We need 120 toothed wheels a year to drive the steel tracks of a crawler. Each pushes on the chain's bushes, 36 mm in diameter and 135 mm apart, whose centres run round the axle at 229 mm radius. The links' inner faces are 46 mm apart, and the wheel runs midway between them.

It sits on a hydraulic drive with a 249.9 mm spigot and a flange 320 mm across, whose face lies 10 mm from the chain's middle plane. Nine M14 screws on a 286 mm circle hold it. The torque peaks at 9,200 N m, in either direction, among mud and stones. Our lathe swings only 300 mm.

At 229 mm radius the chain needs 10.5 pitches for a full turn. I therefore cut the pitch in half and give the wheel 21 gaps. The bushes use every second gap and take the others on the next turn, so all teeth wear alike.

The wheel is 490 mm across, too big for the lathe. It is sand cast in 42CrMo4 with 2° draft, and only the web faces, bore and holes are milled. The teeth stay as cast and are induction-hardened.

The rim is 38 mm wide, 4 mm clear of the links on each side, and thins toward the tips. The gaps have 18.5 mm radius for the 36 mm bushes. If one tooth takes the full 40 kN, its root of about 34 × 38 mm sees some 31 MPa of shear. The web is 20 mm thick, so its face meets the drive's flange. Its milled pockets reach 174 mm radius, beyond that flange.

The part in CadQuery (millimetres):

```python
"""Sprocket."""

import math
import cadquery as cq

PITCH = 135
BUSH_D = 36
TEETH = 21
PITCH_R = PITCH / 2 / math.sin(2 * math.pi / TEETH)
TIP_R, SEAT_PLAY, FLANK_ANGLE, CAST_DRAFT, CAST_STOCK, ROOT_R = 245, 0.5, 32, 2, 3, 2
WEB_HALF, WEB_R, RIM_HALF, RIM_R, TAPER_R, TIP_HALF = 10, 174, 19, 192, 222, 14
DRUM_SPIGOT_D = 250
SPROCKET_PCD = 286
SPROCKET_SCREWS = 9
DRIVE_SCREW = (14, 40)
CLEARANCE = {8: 9, 10: 11, 12: 13.5, 14: 15.5, 16: 17.5}


def polar(r, angle):
    return r * math.cos(math.radians(angle)), r * math.sin(math.radians(angle))


def turned(points):
    """A solid of revolution about z from (radius, z) corners."""
    return cq.Workplane("XZ").polyline(points).close().revolve(360, (0, 0, 0), (0, 1, 0))


def both_ends(half):
    """Completes the upper half of a section that is symmetric about z = 0."""
    return half + [(r, -z) for r, z in reversed(half)]


def sprocket_casting():
    """The toothed ring, with stock on its web and in its bore."""
    seat, step = BUSH_D / 2 + SEAT_PLAY, 360 / TEETH
    rise, half = polar(seat, FLANK_ANGLE)[::-1]
    flank = (TIP_R - 2 - PITCH_R + rise) / math.cos(math.radians(FLANK_ANGLE))
    tip = (TIP_R - 2, half + flank * math.sin(math.radians(FLANK_ANGLE)))

    def at(point, k):
        c, s = polar(1, k * step)
        return point[0] * c - point[1] * s, point[0] * s + point[1] * c

    profile = cq.Workplane("XY").moveTo(tip[0], -tip[1])
    for k in range(TEETH):
        profile = (
            profile.lineTo(*at((PITCH_R - rise, -half), k))
            .threePointArc(at((PITCH_R - seat, 0), k), at((PITCH_R - rise, half), k))
            .lineTo(*at(tip, k))
        )
        if k < TEETH - 1:
            profile = profile.lineTo(*at((tip[0], -tip[1]), k + 1))
    teeth = profile.close().extrude(RIM_HALF, taper=CAST_DRAFT).mirror("XY", union=True)

    bore, web = DRUM_SPIGOT_D / 2 - CAST_STOCK, WEB_HALF + CAST_STOCK
    upper = [(bore, web), (WEB_R + 2, web), (RIM_R, RIM_HALF), (TAPER_R, RIM_HALF), (TIP_R + 2, TIP_HALF)]
    return teeth.intersect(turned([*both_ends(upper), (bore - 0.5, 0)]))


recess = cq.Workplane("XY", origin=(0, 0, WEB_HALF)).circle(WEB_R).extrude(RIM_HALF)
bore = cq.Workplane("XY").circle(DRUM_SPIGOT_D / 2).extrude(2 * RIM_HALF, both=True)
screw_holes = (
    cq.Workplane("XY")
    .polarArray(SPROCKET_PCD / 2, 0, 360, SPROCKET_SCREWS)
    .circle(CLEARANCE[DRIVE_SCREW[0]] / 2)
    .extrude(2 * RIM_HALF, both=True)
)

sprocket = sprocket_casting().cut(recess).cut(recess.mirror("XY"))
sprocket = (
    sprocket.edges("%CIRCLE")
    .filter(lambda e: abs(e.radius() - WEB_R) + abs(abs(e.Center().z) - WEB_HALF) < 0.01)
    .fillet(ROOT_R)
)
sprocket = (
    sprocket.cut(bore)
    .edges("%CIRCLE")
    .filter(lambda e: abs(e.radius() - DRUM_SPIGOT_D / 2) < 0.01)
    .chamfer(1)
)

result = sprocket.cut(screw_holes)
```
